This is the coloured upper body of a robotic mower, seen from every side and left in the sun all season; 20,000 a year, in changing colours. Datum: the drive axle, y = 0 and z = 0, nose toward −y. It sits on a lower skirt at z = 44, over an outline about 324 mm wide ahead of the wheels and 346 mm at them, from y = −411 to 131. Screws of 3.5 mm come up from below at (±48, −330, 72), (±113, −180, 93) and (±36, 84, 101). Wheel housings rise under it to radius 118 about y = −1.5, between x = 126 and 164. Controls on the chassis must stay in reach: a 68 mm knob at y = −176, a keypad 104 x 72 mm at y = −92, and a stop button 86 mm wide from y = −46 to 14. The body shifts 5 mm against them at a knock of up to 25 N.

ASA keeps its colour in sunlight and can be moulded in any label's shade without paint. The shell is one skin, 3 mm thick.

The bonnet is crowned, and it falls toward the nose. An opening 130 mm wide and 272 mm long surrounds the controls. The keypad comes nearest to its edge, with about 12 mm to spare, so a 5 mm shift leaves all three controls clear.

Arched fenders pass over the wheel housings. Their outer sides are cut away to a radius of 120.6 mm, which leaves the wheels open to the side.

All six screws enter blind bosses from below, so no fastener shows. The bosses are 7.4 mm thick at their ends, with holes 12 mm deep. The mould parts along the lower rim and the wheel arches. The valleys between fenders and shoulders are rounded to 1.5 mm.

The part in CadQuery (millimetres):

```python
"""Shell. z = 0 lies 111 below the drive axle, so the brief's z = 44 is 155 here; x and y are the brief's."""

import math
import cadquery as cq

WALL = 3
PIN_DRAFT = 0.6
CORNER_R = WALL / 2
PLATE_TOP = 7
STUD_HIGH = 1.5
WHEEL_R = 102.5
GROUND = PLATE_TOP + STUD_HIGH
AXLE_Z = GROUND + WHEEL_R
SEAM_Z, TAB_HALF, TAB_DROP, ARCH_R, ARCH_Y = 155, 66, 5, 120.6, -3
SHELL_RIM = [(0, -411), (39, -407), (74, -397), (106, -380), (134, -352), (153, -313), (161, -270), (161, -225), (161, -179),
             (161, -126), (161, -62), (162, 6), (161, 68), (151, 113), (114, 129), (59, 131), (0, 131)]
SHELL_CREASE = [(0, -409, 161), (39, -405, 161), (73, -395, 161), (105, -378, 161), (132, -351, 161), (151, -312, 162), (157, -269, 165),
                (154, -224, 177), (148, -178, 193), (146, -125, 202), (146, -62, 210), (146, 4, 214), (145, 62, 207), (136, 103, 196),
                (104, 118, 195), (54, 120, 196), (0, 120, 197)]
BONNET_EDGE = [(0, -402), (37, -398), (67, -388), (84, -369), (90, -340), (92, -305), (94, -265), (95, -222), (96, -176), (97, -123),
               (98, -62), (97, 0), (94, 45), (84, 70), (62, 79), (32, 81), (0, 81)]
RECESS_RIM = [(0, -283), (22, -282), (41, -279), (55, -274), (64, -266), (70, -254), (75, -235), (79, -207), (82, -169), (85, -119),
              (86, -60), (85, -4), (80, 32), (68, 48), (50, 54), (26, 56), (0, 57)]
OPENING = [(0, -240), (15, -239.5), (28, -238), (38, -235), (45, -230), (50, -222), (54, -209), (58, -189), (61, -159), (64, -116),
           (65, -62), (63, -14), (58, 14), (49, 26), (36, 30), (19, 32), (0, 32)]
BONNET_TOP, BONNET_FALL, BONNET_LONG, BONNET_R = 240, 70, 402, 1050
OPENING_Z, OPENING_RISE, SHOULDER_CROWN = 220.5, 0.027, 0.05
FENDER = [(108, 176, 106, 112), (126, 170, 118, 122), (145, 159, 124, 128), (160, 138, 124, 127), (173, 123, 123, 123)]  # x, reach ahead, behind and upward
SHELL_SCREWS = [(48, -330, 183), (113, -180, 204), (36, 84, 212)]
PILOT = {2.9: 2.3, 3.5: 2.8, 4.2: 3.35}


def tan(degrees):
    return math.tan(math.radians(degrees))


def pairs(spots):
    """Each place and its mirror image across x = 0."""
    return [(side * x, *rest) for x, *rest in spots for side in ((1, -1) if x else (1,))]


def peg(d, z0, z1, at=(0, 0), draft=PIN_DRAFT):
    """A round boss or core pin: d across at z0, narrowing toward z1."""
    high = z1 - z0
    return cq.Solid.makeCone(d / 2, d / 2 - high * tan(draft), high, cq.Vector(*at, z0), cq.Vector(0, 0, 1))


def pilot(screw, mouth, end, at):
    """The cored hole of a thread-forming screw."""
    return peg(PILOT[screw], mouth, end, at)


def sharp_edges(body, inside, low):
    """The edges at which two faces meet at over 25 degrees, in an inside corner or an outside one, with their middles above a height."""
    solid, found = body.solids().val(), []
    for edge in solid.Edges():
        faces = edge.ancestors(solid, "Face").Faces()
        if len(faces) == 2 and (middle := edge.positionAt(0.5)).z > low - 0.01:
            first, second = (face.normalAt(middle).normalized() for face in faces)
            # a step along one normal and against the other enters the solid only at an inside corner
            if math.degrees(first.getAngle(second)) > 25 and solid.isInside(middle + (first - second) * 0.1) == inside:
                found.append(edge)
    return found


def inside_corners(body, low=-math.inf):
    return sharp_edges(body, True, low)


def outside_corners(body, low=-math.inf):
    return sharp_edges(body, False, low)


def ring(points, z=None):
    return [cq.Vector(p[0], p[1], p[2] if z is None else z) for p in points]


def drawn_in(rings, wall):
    """The rings of a skin, moved in by its wall; the first and the last keep their heights."""
    moved = []
    for i, points in enumerate(rings):
        moved.append([])
        for k, p in enumerate(points):
            along = cq.Vector(1 if k == 0 else -1, 0, 0) if p.x == 0 else points[k + 1] - points[k - 1]
            faces = [along.cross(rings[j + 1][k] - rings[j][k]).normalized() for j in (i - 1, i) if 0 <= j < len(rings) - 1]
            out = (faces[0] + faces[-1] if len(faces) == 2 else cq.Vector(faces[0].x, faces[0].y, 0)).normalized()
            moved[-1].append(p - out * (wall / out.dot(faces[0])))
    return moved


def skin(rings, crowned=()):
    """A symmetric solid lofted through half rings, with a crease at each ring but those listed as crowned."""
    creases, faces, ends = [i for i in range(len(rings)) if i not in crowned], [], []
    for side in (1, -1):
        curves = [cq.Edge.makeSpline([cq.Vector(side * p.x, p.y, p.z) for p in points],
                                     tangents=[cq.Vector(side * points[1].x, 0, 0), cq.Vector(-side * points[-2].x, 0, 0)],
                                     parameters=list(range(len(points))), scale=False) for points in rings]
        for i, j in zip(creases, creases[1:]):
            if j == i + 1:
                faces.append(cq.Face.makeRuledSurface(curves[i], curves[j]))
            else:
                wires = [cq.Wire.assembleEdges([curve]) for curve in curves[i:j + 1]]
                faces.append(cq.Solid.makeLoft(wires).Faces()[0])
        ends.append((curves[0], curves[-1]))
    caps = [cq.Face.makeFromWires(cq.Wire.assembleEdges(list(halves))) for halves in zip(*ends)]
    return cq.Solid.makeSolid(cq.Shell.makeShell(faces + caps)).fix()


def on_bonnet(x, y):
    """The bonnet is crowned across, falls toward the nose and rolls off toward the tail."""
    fall = BONNET_FALL * (max(x * x / 450 - y, 0) / BONNET_LONG) ** 3 + 6 * (max(y, 0) / BONNET_EDGE[-1][1]) ** 3
    return cq.Vector(x, y, BONNET_TOP - fall - x * x / (2 * BONNET_R))


def crowned(outer, inner, bulge):
    """The ring midway between two creases, raised by a share of their distance."""
    return [(a + b) * 0.5 + (b - a).cross(cq.Vector(0, 0, 1)).cross(b - a).normalized() * (bulge * (b - a).Length)
            for a, b in zip(outer, inner)]


def opening(inset=0, rise=0):
    """The half ring of the console's opening."""
    points = drawn_in([ring(OPENING, 0), ring(OPENING, 1)], inset)[0]
    return [cq.Vector(p.x, p.y, OPENING_Z + OPENING_RISE * p.y + rise) for p in points]


def fender(side, wall):
    sections = []
    for k, (x, *reaches) in enumerate(FENDER):
        before, after = FENDER[max(k - 1, 0)], FENDER[min(k + 1, len(FENDER) - 1)]
        front, rear, top = (size - wall * math.hypot(1, (after[i] - before[i]) / (after[0] - before[0])) for i, size in enumerate(reaches, 1))
        x += wall * (k == 0) + wall / 6 * (k == len(FENDER) - 1)
        turns = [math.pi * i / 8 for i in range(9)]
        arch = [cq.Vector(side * x, ARCH_Y + (rear - front) / 2 * math.cos(a) ** 2 - (front + rear) / 2 * math.cos(a), AXLE_Z + top * math.sin(a))
                for a in turns]
        curve = cq.Edge.makeSpline(arch, tangents=[cq.Vector(0, 0, top), cq.Vector(0, 0, -top)], parameters=turns, scale=False)
        sections.append(cq.Wire.assembleEdges([curve, cq.Edge.makeLine(arch[-1], arch[0])]))
    return cq.Solid.makeLoft(sections)


def shell_body(wall):
    """The shell's outside as one solid; with a wall, the room inside it, which rises through the opening."""
    crease, edge, rim = ring(SHELL_CREASE), [on_bonnet(*p) for p in BONNET_EDGE], [on_bonnet(*p) for p in RECESS_RIM]
    middle = [on_bonnet((a.x + b.x) / 2, (a.y + b.y) / 2) for a, b in zip(edge, rim)]
    rings = [ring(SHELL_RIM, SEAM_Z - TAB_DROP - 2 - wall), crease, crowned(crease, edge, SHOULDER_CROWN), edge, middle, rim, opening(-1)]
    if wall:
        rings = [*drawn_in(rings, wall)[:-1], opening(-0.3, -1.1 * wall), opening(0.3, wall)]
    body = cq.Workplane(obj=skin(rings, crowned=[2, 4])).union(fender(1, wall)).union(fender(-1, wall))
    if wall:  # under the rim of the recess
        edges = [e for e in outside_corners(body, OPENING_Z + WALL) if abs(e.positionAt(0.5).x) < FENDER[0][0]]
    else:  # the valleys between the shoulders and the wheel arches
        edges = inside_corners(body)
    return body.newObject(edges).fillet(CORNER_R)


def below_shell():
    """What lies under the shell's rim: the seam, the tab at the nose and the wheel arches."""
    tab = (
        cq.Workplane("XZ", origin=(0, -380, 0))
        .polyline([(TAB_HALF, SEAM_Z - TAB_DROP), (TAB_HALF + 12, SEAM_Z + 2),
                   (-TAB_HALF - 12, SEAM_Z + 2), (-TAB_HALF, SEAM_Z - TAB_DROP)])
        .close()
        .extrude(120)
        .edges("|Y").edges("<Z")
        .fillet(8)
    )
    below = (
        cq.Workplane("XY", origin=(0, -140, 60))
        .box(500, 700, SEAM_Z - 60, centered=(True, True, False))
        .cut(tab)
    )
    for x in (165, -250):
        below = below.union(cq.Workplane("YZ", origin=(x, ARCH_Y, AXLE_Z)).circle(ARCH_R).extrude(85))
    return below


room = shell_body(WALL)
for x, y, z in pairs(SHELL_SCREWS):
    room = room.cut(peg(7.4, z, z + 40, (x, y), -1))  # screw bosses

shell = shell_body(0).cut(room).cut(below_shell())
for x, y, z in pairs(SHELL_SCREWS):
    shell = shell.cut(pilot(3.5, z, z + 12, (x, y)))

result = shell
```
